- Drives the steering of a small four-wheeled robot from its gear motor, at 3:1.
- Mating wheel: 54 teeth, module 1.5, 20° pressure angle, 14 mm wide, 54 mm from the motor's axis.
- Datum: the motor's mounting face. The wheel's teeth lie from 20 to 34 mm below it.
- Motor shaft: 12 mm, 32 mm long, with a key 4 mm wide and 18 mm long that stands 1.5 mm proud, from 13 to 31 mm.
- Room: a housing face at 10 mm, a pan floor at 36 mm, and a round wall of 17.5 mm radius.
- Load: normally 10 N m at 30 rpm, in both directions. A blow on a road wheel sends back up to 16.7 N m before a clutch slips.
- Greased, closed space. 100 a year.

Ratio and centre distance leave one answer: 54 / 3 = 18 teeth, a pitch diameter of 27 mm. The teeth are 14 mm wide, like the wheel's.

The blow decides the steel. 16.7 N m at 13.5 mm radius is 1.24 kN on a tooth; on 14 × 1.5 mm with a form factor of 0.31 that makes 190 MPa. Heat-treated 42CrMo4 bar carries it without hardening after cutting. I turn it, ream and broach the bore, and hob the teeth. From the keyway's corner to the tooth root about 3.6 mm of metal remains.

The key takes the torque, but nothing yet stops the pinion sliding on the shaft. The 10 mm between housing and teeth has room for a hub, 22 mm across and 8 long. An M5 set screw goes through its 5 mm wall, opposite the keyway. The hub ends 2 mm short of the housing.

The model, in CadQuery:

```python
"""Steering pinion. z = 0 is the teeth's end toward the motor, 20 mm below its mounting face; +z points away from the motor."""

import math
import cadquery as cq

STEER_MODULE = 1.5
STEER_PINION = 18
STEER_FACE = 14
BACKLASH = 0.1


def sin(degrees):
    return math.sin(math.radians(degrees))


def cos(degrees):
    return math.cos(math.radians(degrees))


def tan(degrees):
    return math.tan(math.radians(degrees))


def polar(radius, degrees):
    return radius * cos(degrees), radius * sin(degrees)


def teeth(module, count):
    """An involute spur wheel, 20 degrees, with a tooth on +x."""
    pitch_r = module * count / 2
    base, root, tip = pitch_r * cos(20), pitch_r - 1.25 * module, pitch_r + module

    def flank(r):
        pressure = math.acos(min(base / r, 1))
        return math.degrees((math.pi * module - BACKLASH) / 4 / pitch_r + tan(20) - math.radians(20) - math.tan(pressure) + pressure)

    low = max(base, root)
    mid = (low + tip) / 2
    outline = cq.Workplane("XY").moveTo(*polar(root, -flank(root)))
    for k in range(count):
        middle = 360 * k / count
        if low > root:
            outline = outline.lineTo(*polar(low, middle - flank(low)))
        outline = (
            outline.threePointArc(polar(mid, middle - flank(mid)), polar(tip, middle - flank(tip)))
            .lineTo(*polar(tip, middle + flank(tip)))
            .threePointArc(polar(mid, middle + flank(mid)), polar(low, middle + flank(low)))
        )
        if low > root:
            outline = outline.lineTo(*polar(root, middle + flank(root)))
        if k < count - 1:
            outline = outline.lineTo(*polar(root, middle + 360 / count - flank(root)))
    return outline.close()


def keyed_bore(d, width, deep, start, length):
    """A hub's bore with its DIN 6885 keyway toward +x."""
    plane = cq.Workplane("XY", origin=(0, 0, start))
    keyway = plane.box(d / 2 + deep, width + KEY_PLAY, length, centered=(False, True, False))
    return plane.circle(d / 2).extrude(length).union(keyway)


PINION_KEY = (4, 18, 2.5, 1.8)
KEY_PLAY = 0.07  # D10 in the hub
PINION_HUB, PINION_HUB_D, PINION_BORE = 8, 22, 12

hub = cq.Workplane("XY").circle(PINION_HUB_D / 2).extrude(-PINION_HUB)
set_screw = cq.Workplane("YZ", origin=(0, 0, -PINION_HUB / 2)).circle(5 / 2).extrude(-12)

result = (
    teeth(STEER_MODULE, STEER_PINION)
    .extrude(STEER_FACE)
    .union(hub)
    .cut(keyed_bore(PINION_BORE, PINION_KEY[0], PINION_KEY[3], -PINION_HUB, STEER_FACE + PINION_HUB))
    .cut(set_screw)  # M5 set screw against sliding
)
```
